A belt pulley turns on a fixed stud on top of a gearbox, at about 280 rpm, and drives a sweeping brush. You're designing the stud.

Datum is the top of the gearbox's acetal lid. The pulley is acetal, 5.8 mm high with a 2.7 mm bore, and starts 0.1 above the lid. Its hub's upper end is 4.4 mm across, in a recess 6.8 wide. It must not lift off, but needs a little end play. The lid offers a 1.97 mm hole, 4.5 mm deep from the datum. The belt pulls sideways at 4.2 mm; allow 10 N. The nearest part overhead comes down to 7.7 mm above the lid. Some grease, household dust. We use one per robot, 200,000 a year.

The stud is a journal, a stop and an anchor in one piece. Two blows form it from 2.5 mm wire of cold-heading steel C10C: the first extrudes the tip, the second upsets the head. At this volume that beats turning, and no chips are lost.

The journal is 2.5 mm across, 0.2 under the pulley's bore, and 6.0 mm long. With a 5.8 mm pulley this leaves 0.2 mm of end play. The 4.2 mm head is 0.9 mm high; it stops the hub's end and doesn't reach the rim around the recess.

Below, the stud steps down to 2.0 mm for 4.5 mm. The shoulder lands on the lid, so the press depth sets the end play without a gauge. The tip is knurled to hold in the plastic.

The weakest section is the 2 mm tip at the shoulder: 10 N × 4.2 mm / 0.785 mm³ = 53 MPa, which is low for this steel.

The part in build123d (millimetres):

```python
"""Pulley pin, drawn upside down: z = 0 is the underside of its head, the lid's top is at z = 6, and the tip points to +z."""

from build123d import *

PIN = 2
SEAT = 2.5
GEAR_Z = 34.1
HIGH = 3.4
CASE_LID = 42
PULLEY_PIN_HEAD = (4.2, 0.9)
PULLEY_Z, PULLEY_H = CASE_LID + 0.1, 5.8


def section(*points, blend=None):
    """A half section in (r, z) to revolve; blend maps corners, by number, to radii."""
    with BuildSketch() as half:
        Polygon(*points, align=None)
        for k, r in (blend or {}).items():
            fillet(half.vertices().sort_by_distance((*points[k], 0))[0], r)
    return Plane.XZ * half.sketch


def shaft_profile(foot, *steps):
    """The half section of a shaft that starts at the height foot; each step is a diameter and the height where it ends."""
    points = []
    for d, end in steps:
        points, foot = [*points, (d / 2, foot), (d / 2, end)], end
    (r0, z0), *middle, (r1, z1) = points
    return [(0, z0), (r0 - 0.3, z0), (r0, z0 + 0.3), *middle, (r1, z1 - 0.3), (r1 - 0.3, z1), (0, z1)]


PULLEY_PIN_Z = PULLEY_Z + PULLEY_H + 0.1
PULLEY_PIN = -PULLEY_PIN_HEAD[1], (PULLEY_PIN_HEAD[0], 0), (SEAT, PULLEY_PIN_Z - CASE_LID), (PIN, PULLEY_PIN_Z - GEAR_Z - HIGH)
steps = PULLEY_PIN

with BuildPart() as shaft:
    revolve(section(*shaft_profile(*steps)), Axis.Z)

result = shaft.part
```
